This part ends a robot's forearm tube and couples it to the elbow. Distances are along the arm from the coupling's pitch plane.

- Tube: aluminium, 73 mm outside, 67 mm inside; its end lies at 27 mm. The joint is permanent and must look seamless.
- Coupling: the elbow has a V-flange of 73.6 mm diameter and 64 mm bore, with a 3 mm land, a 30° flank behind it and a neck of 69 mm. Its 12 face teeth have 30° flanks, tips 0.7 mm above and roots 1 mm below the pitch plane; one is 18° wide, the others 15° or less. This part needs the counterpart.
- Two half clamps grip both flanges, and squeeze a rubber sleeve, 3.8 mm wide and 1 mm thick, onto their rims to seal the teeth. With a rubber band over them, the clamps fill a groove that ends 6 mm from the pitch plane, at an outside of 94.4 mm.
- Load: 150 N m bending, reversing.
- The coupling must be square to the finished arm.
- A wire bundle 7 mm wide passes through.

We need 7,000 a year.

The outside has to grow from 73 to 94.4 mm within a few centimetres. Turning that from bar wastes most of the metal; at 7,000 a year a forging die pays, and 6061 welds to the tube.

Behind the groove a 5 mm cuff keeps the full diameter. The skin then falls to the tube's size 22 mm from the pitch plane, with blends of 3 mm. Another 5 mm of land carries the butt weld. A bead about 6 mm wide reaches 3 mm to each side, and polishing it flush must not cut into the curve. An 8 mm blend would run 3.2 mm into the land and leave only 1.8 mm straight; the 3 mm blend leaves 3.8 mm.

A spigot 4 mm long and 66.7 mm across enters the tube. It centres the joint and backs the weld. The bore narrows to 61 mm there and leaves the wires ample room.

The neck, 69 over 64 mm, is the thinnest ring: 150,000 / 8,380 = 18 MPa, which is low.

The teeth are milled after welding, so that heat can't tilt them. The wide tooth and its matching gap let the coupling close in one position only.

The model, in build123d:

```python
"""Forearm flare."""

from math import cos, radians, sin, tan
from types import SimpleNamespace as Sizes
from build123d import *

MID = Sizes(skin=47.2, clamp=45.8, peak=36.8, neck=34.5, bore=32, band=12, hose=90, teeth=12, screw_x=41)
V_FLANK = 30
V_LAND = 3
TOOTH_TIP, TOOTH_ROOT, TOOTH_FLANK, ODD_TOOTH = 0.7, 1, 30, 1.2
SLEEVE_LEAD = 0.5
FORE = Sizes(r=36.5, wall=3, cuff=5, flare=16, coupling=MID)
WELD_LAND = 5
SPIGOT = 4
SPIGOT_WALL = 3
SPIGOT_PLAY = 0.15


def slope(angle):
    return tan(radians(angle))


def polar(r, angle, *z):
    return (r * cos(radians(angle)), r * sin(radians(angle)), *z)


def outline(points):
    """A face through points. A third number rounds that corner, or chamfers it if negative."""
    with BuildSketch() as sketch:
        with BuildLine():
            Polyline([p[:2] for p in points], close=True)
        make_face()
        for x, y, size in (p for p in points if len(p) == 3):
            corner = sketch.vertices().sort_by_distance((x, y, 0))[0]
            fillet(corner, size) if size > 0 else chamfer(corner, -size)
    return sketch.face()


def turned(points):
    """A body of revolution about z through (radius, height) points."""
    section = Plane.XZ * outline(points)
    with BuildPart() as body:
        revolve(section, Axis.Z)
    return body.part


def v_flange(c):
    """Section of a coupling's flange from its bore to its neck; z = 0 is the pitch plane of the teeth."""
    return [(c.bore, TOOTH_TIP), (c.peak - SLEEVE_LEAD, TOOTH_TIP), (c.peak, TOOTH_TIP - SLEEVE_LEAD), (c.peak, -V_LAND),
            (c.neck, -V_LAND - (c.peak - c.neck) * slope(V_FLANK)), (c.neck, -c.band / 2)]


def tooth_gaps(c):
    """From and to of each gap, in degrees. One wide tooth lets the coupling close in one position only."""
    half = 180 / c.teeth
    return [(half * ODD_TOOTH, 2 * half), *[((2 * k + 1) * half, (2 * k + 2) * half) for k in range(1, c.teeth - 1)], (360 - half * ODD_TOOTH, 360)]


def tooth_gap(c, start, end):
    rise = 2 * TOOTH_TIP
    with BuildPart() as gap:
        with BuildSketch(Plane.XY.offset(rise)):
            Polygon(polar(c.bore - 2, start), polar(c.peak + 2, start), polar(c.peak + 2, end), polar(c.bore - 2, end), align=None)
            offset(amount=rise * slope(TOOTH_FLANK), kind=Kind.INTERSECTION)
        extrude(amount=-rise - TOOTH_ROOT, taper=TOOTH_FLANK)
    return gap.part


def cut_teeth(c, frame=Location()):
    add([frame * tooth_gap(c, *gap) for gap in tooth_gaps(c)], mode=Mode.SUBTRACT)


def weld_at(t):
    """How far a flare's weld lies from the pitch plane of its teeth."""
    return t.coupling.band / 2 + t.flare + WELD_LAND


def weld_end(t, z):
    """Section of the end that meets a tube at z, from the outside round the backing spigot."""
    bore = t.r - t.wall
    return [(t.r, z), (bore - SPIGOT_PLAY, z), (bore - SPIGOT_PLAY, z - SPIGOT, -0.5), (bore - SPIGOT_WALL, z - SPIGOT, -0.5)]


def flare_section(t):
    """A tube's flared end; z = 0 is the pitch plane of the teeth."""
    c, bore = t.coupling, t.r - t.wall - SPIGOT_WALL
    face = -c.band / 2
    knee = face - t.flare - 2
    return [(bore, knee), (c.bore, knee + c.bore - bore), *v_flange(c), (c.skin, face, -0.3), (c.skin, face - t.cuff, 3), (t.r, face - t.flare, 3), *weld_end(t, -weld_at(t))]  # a wide blend would reach the weld's bead


t = FORE

with BuildPart() as end:
    add(turned(flare_section(t)))
    cut_teeth(t.coupling)

result = end.part
```
